A gearmotor slides on a mounting plate to tighten its chain. Two M8 screws clamp it there. This part has to draw the motor away from the driven axle in fine steps and hold it while they are tightened. Positions in mm from the motor's axis, away from the axle positive, height from the same axis.

- Clamp screws: at 36.8, heights ±36.8. They pass through this part and move with the motor, ±2.
- A fixed 5 mm dowel at 28.75, height 0, stands 7 out of the plate.
- Sprocket hub: radius 19. The chain runs within 32 of the axis, from 10 above the plate.
- The plate ends at 52 and at heights -49 and 55.
- Peak chain pull 875 N.
- Adjusted with a hexagon key from the outer end. 400 a year.

The two clamp screws already move with the motor, so I pull on them. The part is a flat bar under both heads, laser-cut from 8 mm S235, with a 9 mm hole for each. It also spreads their clamping force.

A notch 8 mm wide and 8 mm deep in the inner edge straddles the fixed dowel. From the outer edge an M5 jack screw runs through 15 mm of thread into that notch and bears on the dowel. Turning it in drives the bar, screws and motor away from the axle. With 875 N on it the screw sees about 62 MPa over its 14.2 mm² stress area.

The bar runs from 25.75 to 48.75 mm, clear of the sprocket hub, and is 96 mm high to stay on the plate. Being 8 mm thick, it stays under the chain and still leaves 1.5 mm of steel on each side of the M5 thread. In the middle position the notch has 2.5 mm spare behind the dowel, enough for the 2 mm of slack travel.

The part in CadQuery (millimetres):

```python
"""Chain tug. It lies under the two clamp screws. Its jack screw bears on a dowel of the mount, and so draws the motor away from the axle.

x runs from the driven axle and y is the height above the floor, so the motor's axis is at x = -95.25, y = 75, and away from the axle is -x. z = 0 is the face on the mounting plate."""

import math
import cadquery as cq

WHEEL_D = 150
AXLE_Z = WHEEL_D / 2
MOUNT_T = 8
CHAIN_PITCH = 9.525
MOTOR_Y = -10 * CHAIN_PITCH
MOTOR_PCD = 104
TUG_Y = (-144, -121)
TUG_H = 96
TUG_NOTCH = 8
CLEAR_HOLE = {3: 3.4, 4: 4.5, 5: 5.5, 6: 6.6, 8: 9}  # ISO 273


def polar(r, angle):
    return r * math.cos(math.radians(angle)), r * math.sin(math.radians(angle))


def circle_of(pcd, count, start=0):
    return [polar(pcd / 2, start + 360 * k / count) for k in range(count)]


def motor_screws():
    return [(MOTOR_Y + y, AXLE_Z + z) for y, z in circle_of(MOTOR_PCD, 4, 45)]


def clamp_screws():
    return [spot for spot in motor_screws() if spot[0] < MOTOR_Y]


outer, inner = TUG_Y
part = (
    cq.Workplane("XY", origin=(outer, AXLE_Z, 0))
    .box(inner - outer, TUG_H, MOUNT_T, centered=(False, True, False))
    .edges("|Z")
    .fillet(4)
)
notch = (
    cq.Workplane("XY", origin=(inner - TUG_NOTCH, AXLE_Z, 0))
    .box(TUG_NOTCH - inner, TUG_NOTCH, MOUNT_T, centered=(False, True, False))
    .edges("|Z")
    .fillet(1)
)
screws = cq.Workplane("XY").pushPoints(clamp_screws()).circle(CLEAR_HOLE[8] / 2).extrude(MOUNT_T)
jack = (
    cq.Workplane("YZ", origin=(outer, AXLE_Z, MOUNT_T / 2))
    .circle(5 / 2)
    .extrude(inner - outer - TUG_NOTCH)
)

result = part.cut(notch).cut(screws).cut(jack)
```
